Background: this fitting joins a bar's gas hose to the inlet stub of a keg coupler, and clamps a rubber check valve into the stub's end.

Requirements, measured from the stub's end face:
- Stub: G1/2 male thread; a plain 19.2 mm shoulder starts 12.6 mm back. The end face is an 18.2 mm ring round a 16 mm recess.
- The valve's flange, 14.5 mm across, stands 0.4 mm proud and must be pressed flush, with metal taking the tightening.
- Tightened to 20 N m with an ordinary spanner, and removable to change the valve.
- Hose side: G5/8 male, ISO 228.
- Gas way at least 5 mm across.
- 3 bar working, 7 bar proof.
- Wet cellar, some beer.
- 20,000 a year.

Everything here is round except the spanner faces, so I turn it from 24 mm hexagon bar in stainless 304.

The G1/2 socket is 13 mm deep. Its flat floor seats on the stub's end and presses the valve flush; the rim then reaches 0.4 mm past the shoulder and hides the thread. A relief at the bottom lets the threading tool run out.

The socket's mouth is countersunk at 90° to 21.4 mm. A G1/2 female thread is 18.63 mm across its crests, so with a plain mouth it would land on the 19.2 mm shoulder 0.4 mm too early and leave the valve unpressed. 0.4 mm in, the countersink is still 20.6 mm wide and clears the shoulder. The rim keeps 0.7 mm of metal, and none of the thread's pull passes through it.

That relief leaves the thinnest loaded wall, 1.12 mm. At 20 N m the thread pulls with roughly 20,000 / (0.2 × 21) = 4,800 N, over 79 mm² of wall: 60 MPa. Gas at 7 bar adds little.

The hexagon is 7.3 mm wide, with its corners turned down to 25.8 mm. Beyond it a 20 mm neck gives the G5/8 thread its run-out. The gas way is 6 mm, opening to a 14.5 mm mouth. Overall length is 30 mm.

The model, in CadQuery:

```python
"""Gas adapter. Z = 0 is the socket's rim and Z points to the hose; the stub's end face lies at Z = 13."""

import math

import cadquery as cq

G58 = 22.91
G12 = 20.96
THREAD_LEAD = 1.4
PORT_D = 6
NECK_D = 20
MOUTH_D = 14.5
ADAPTER_L = 30
SLEEVE_D = 23.6
HEX_AF = 24
HEX_D = 25.8
HEX_Z = (11.3, 18.6)
MOUTH_DEPTH = 6.5
SOCKET_DEPTH, SOCKET_RELIEF = 13, 2.5
SINK_D = 21.4  # countersink in the socket's mouth, clears the stub's 19.2 shoulder
ADAPTER_SLEEVE = [(SLEEVE_D / 2 - 0.4, 0), (SLEEVE_D / 2, 0.4), (SLEEVE_D / 2, HEX_Z[0]), (HEX_D / 2, HEX_Z[0] + 0.7)]
ADAPTER_NIPPLE = [(HEX_D / 2, HEX_Z[1]), (NECK_D / 2, HEX_Z[1] + 1.4), (NECK_D / 2, HEX_Z[1] + 2.4), (G58 / 2, HEX_Z[1] + 3.9),
                  (G58 / 2, ADAPTER_L - THREAD_LEAD), (G58 / 2 - THREAD_LEAD, ADAPTER_L)]

turned = (
    cq.Workplane("XZ")
    .polyline([(0, 0), *ADAPTER_SLEEVE, *ADAPTER_NIPPLE, (0, ADAPTER_L)])
    .close()
    .revolve(360, (0, 0, 0), (0, 1, 0))
)
socket = cq.Workplane("XY").circle(G12 / 2).extrude(SOCKET_DEPTH)
relief = (
    cq.Workplane("XY", origin=(0, 0, SOCKET_DEPTH - SOCKET_RELIEF))
    .circle(G12 / 2 + 0.2)
    .extrude(SOCKET_RELIEF)
)
# A 90-degree cone. The socket is drawn at the thread's full width, so only the cone's outer 0.2 shows;
# in the metal it runs on down to the thread's crests
countersink = (
    cq.Workplane("XZ")
    .polyline([(0, 0), (SINK_D / 2, 0), (0, SINK_D / 2)])
    .close()
    .revolve(360, (0, 0, 0), (0, 1, 0))
)

adapter = (
    cq.Workplane("XY")
    .polygon(6, HEX_AF / math.cos(math.radians(30)))
    .extrude(ADAPTER_L)
    .intersect(turned)
    .cut(socket)
    .cut(relief)
    .cut(countersink)
    .faces(">Z")
    .workplane(origin=(0, 0, ADAPTER_L))
    .cboreHole(PORT_D, MOUTH_D, MOUTH_DEPTH)
)
adapter = adapter.edges(cq.selectors.RadiusNthSelector(0)).edges(">Z").chamfer(0.4)
adapter = adapter.faces(">Z").edges(cq.selectors.RadiusNthSelector(0)).chamfer(0.4)

result = adapter
```
